- One of a pair of bare contacts on top of a robotic mower. Rain that bridges them tells it to go home.
- The two stand 11 mm apart, centre to centre, and dry heads must stay well separated.
- Housing: a plastic boss with a 3.2 mm hole, 7 mm long from the outer face to the inner end.
- Inside, a ring terminal for M3 (0.8 mm thick) and an M3 lock nut (4 mm high) go on.
- The joint has to keep rain out of the housing.
- Only a sensing current flows, no mechanical load. It is wet and dry for years, with fertiliser dust.
- 40,000 a year.

The contact must stay clean metal for years, so it is stainless 304, passivated and left without plating that could wear off. Heading and thread rolling suit a small screw in these numbers.

The head is 5.2 mm wide and 2.4 mm high. At 11 mm spacing this leaves 5.8 mm between the two, so a single small drop doesn't join them. Its flat underside presses a bead of sealant against the housing.

Boss, terminal and nut add up to 7 + 0.8 + 4 = 11.8 mm. The shank is 13 mm long, so the thread passes right through the nut's locking part. A lock nut would turn the whole screw with it. A slot in the head, 0.8 mm wide and 1 mm deep, lets a screwdriver hold it from outside.

The part in build123d (millimetres):

```python
"""Rain electrode."""

from build123d import *

ELECTRODE = [(0, -2.4), (1.9, -2.4), (2.6, -1.7), (2.6, 0), (1.34, 0), (1.34, 0.6), (1.5, 0.7), (1.5, 12.7), (1.2, 13), (0, 13)]
ELECTRODE_SLOT = (0.8, 1)


def revolved(profile):
    """A round piece from its half section (radius, z)."""
    with BuildPart() as piece:
        with BuildSketch(Plane.XZ):
            Polygon(*profile, align=None)
        revolve(axis=Axis.Z)
    return piece.part


profile = ELECTRODE
slot = ELECTRODE_SLOT

width, depth = slot
with BuildPart() as screw:
    add(revolved(profile))
    with Locations((0, 0, profile[0][1])):
        Box(20, width, 2 * depth, mode=Mode.SUBTRACT)

result = screw.part
```
